Two bolts hold the leg's adapter to the upright carbon shank of a prosthetic foot. Their heads sit behind the shank, and something has to spread their force over the laminate.

- Bolts: M8 with button heads 14 mm across, 38 mm apart along the shank. The holes in the shank are 9 mm.
- Each clamps with up to 11 kN. The foot's proof load pulls on the upper one with 7.5 kN.
- Pressure on the laminate: 100 MPa at most.
- The shank is flat there and 39 mm wide at its narrowest. Nothing may stand out past its edges, where a cosmetic cover lies.
- The bolts allow up to 4 mm of thickness under their heads.
- It is exposed to sweat and rain, next to carbon. A phenolic shim 0.5 mm thick lies on the shank under it and keeps the metal off the laminate.
- We need 1,500 a year.

Under a bare button head, 11 kN would press on a ring 14 mm wide outside and 9 mm inside. That is 122 MPa, above the limit. A plate 3 mm thick spreads the force to a ring about 20 mm wide and brings it down to some 44 MPa.

So the plate is 20 mm wide, with round ends centred on the bolts and 58 mm long overall. It stays well inside the shank's edges. One plate for both bolts also keeps the heads from turning separate washers against the shim.

Stainless steel 304 stands sweat and contact with carbon. The plate is laser cut from sheet, which needs no tool at this number, then tumbled to take off the sharp edges and passivated. The holes are 9 mm to match the shank, so the bolts can follow the adapter's position.

CAD program (build123d, mm):

```python
"""Backing plate. x runs down the shank and z away from it; the origin is 15.5 above the upper bolt, on the face towards the shank."""

from build123d import *

SHANK_HOLE_D = 9  # ISO 273 medium, as in the shank: the play lets the adapter seat on the shank's top end
ADAPTER_BOLT_TOP, ADAPTER_BOLT_PITCH = 15.5, 38
ADAPTER_BOLTS_DOWN = (ADAPTER_BOLT_TOP, ADAPTER_BOLT_TOP + ADAPTER_BOLT_PITCH)
PLATE_WIDTH, PLATE_T = 20, 3

with BuildPart() as plate:
    with BuildSketch():
        SlotCenterPoint((sum(ADAPTER_BOLTS_DOWN) / 2, 0), (ADAPTER_BOLT_TOP, 0), PLATE_WIDTH)
        with Locations(*[(down, 0) for down in ADAPTER_BOLTS_DOWN]):
            Circle(SHANK_HOLE_D / 2, mode=Mode.SUBTRACT)
    extrude(amount=PLATE_T)

result = plate.part
```
